Two jaws of a gripper carry an adjustable switching cam, and this part holds its drive, 800 a year. It sits in a channel under the jaw, 13 mm wide, 8 high and 31 long, open below and at the jaw's outer end, with 3 mm corner radii at the inner end. Measured from the outer end, the roof has an M3 thread 24 mm in and 3.4 mm off centre. The spindle is an M2.5 × 25 socket screw, threaded right up to its head, which is 4.5 mm across and 2.5 long, with an O-ring of 1 mm cord under the head as a brake; a 2 mm key turns it from outside. On it a nut 3.5 mm long and 6.4 wide must travel 17 mm, and the lowest 3 mm of the channel belong to the cam.

The spindle has to turn but not shift, and it must go in with its nut already on. The holder is therefore open at one side: spindle and nut slip in sideways, and the channel's wall shuts them in. No cap or clip is needed.

It is milled from 6061 flat bar, slotted from its side and anodised black, 30.5 × 12.8 × 5 mm. That leaves 0.1 mm to each side wall of the channel and the lowest 3 mm free.

The nut's window is 20.5 mm long, the travel plus the nut, so its ends are the cam's stops. A 2 mm web parts it from the slot for the screw's head. That slot is 3.25 mm long. With the 2.5 mm head in it, 0.75 mm is left for the 1 mm O-ring, which is squeezed and brakes the spindle. A 2.6 mm hole in the front wall admits the key.

CAD program (CadQuery, mm):

```python
"""Cam holder. x counts from the jaw's inner end, so its outer end is at x = 61; y counts from the jaw's middle and z up from its underside. The spindle with its cam goes in from the side, and the channel's wall shuts it in."""

import cadquery as cq

EDGE = 0.3
JAW_STROKE = 13
JAW_L = 61
CHANNEL_W, CHANNEL_H = 13, 8
CHANNEL_X, CHANNEL_CORNER = 30, 3
CAM_RESERVE, CAM_GAP = 2, 0.1  # either cam can be set to any travel, and so far beyond both ends
CAM_TRAVEL = JAW_STROKE + 2 * CAM_RESERVE
SPINDLE_M = 2.5
SPINDLE_Y = -3.8
SPINDLE_HEAD_H = 2.5
BRAKE_GAP = 0.75
HOLDER_L, HOLDER_W, HOLDER_H = JAW_L - CHANNEL_X - 0.5, CHANNEL_W - 2 * CAM_GAP, 5
HOLDER_FRONT, HOLDER_WEB, HOLDER_KEY_D = 1.5, 2, 2.6
HOLDER_M = 3
HOLDER_SCREW_AT = (37, 3.4)
HOLDER_Z = CHANNEL_H - HOLDER_H
SPINDLE_X, SPINDLE_Z = JAW_L - HOLDER_FRONT - SPINDLE_HEAD_H, HOLDER_Z + HOLDER_H / 2
HEAD_SLOT_X = (SPINDLE_X - BRAKE_GAP, JAW_L - HOLDER_FRONT)
HEAD_SLOT_Y, SEAT_W = SPINDLE_Y + 2.4, SPINDLE_M + CAM_GAP
NUT_L = 3.5
CAM_WINDOW_X = (HEAD_SLOT_X[0] - HOLDER_WEB - CAM_TRAVEL - NUT_L, HEAD_SLOT_X[0] - HOLDER_WEB)
CLEARANCE = {3: 3.4, 5: 5.5, 6: 6.6}

side = -HOLDER_W / 2
plan = cq.Workplane("XY", origin=(0, 0, HOLDER_Z))
part = (
    cq.Workplane("XY", origin=(JAW_L - HOLDER_L, 0, HOLDER_Z))
    .box(HOLDER_L, HOLDER_W, HOLDER_H, centered=(False, True, False))
    .edges("|Z and <X")
    .fillet(CHANNEL_CORNER)
)
for (x0, x1), floor in ((CAM_WINDOW_X, CAM_GAP), (HEAD_SLOT_X, HEAD_SLOT_Y)):
    outline = [(x0 - EDGE, side), (x1 + EDGE, side), (x1, side + EDGE), (x1, floor), (x0, floor), (x0, side + EDGE)]
    part = part.cut(plan.polyline(outline).close().extrude(HOLDER_H))
part = part.cut(plan.pushPoints([HOLDER_SCREW_AT]).circle(CLEARANCE[HOLDER_M] / 2).extrude(HOLDER_H))

# seats of the spindle
seats = cq.Workplane(
    "XY", origin=(SPINDLE_X - HOLDER_L, SPINDLE_Y + SEAT_W / 2 - HOLDER_W, SPINDLE_Z)
).box(HOLDER_L, HOLDER_W, SEAT_W, centered=(False, False, True))
key_hole = (
    cq.Workplane("YZ", origin=(JAW_L, SPINDLE_Y, SPINDLE_Z))
    .circle(HOLDER_KEY_D / 2)
    .extrude(-HOLDER_FRONT)
)

result = part.cut(seats).cut(key_hole)
```
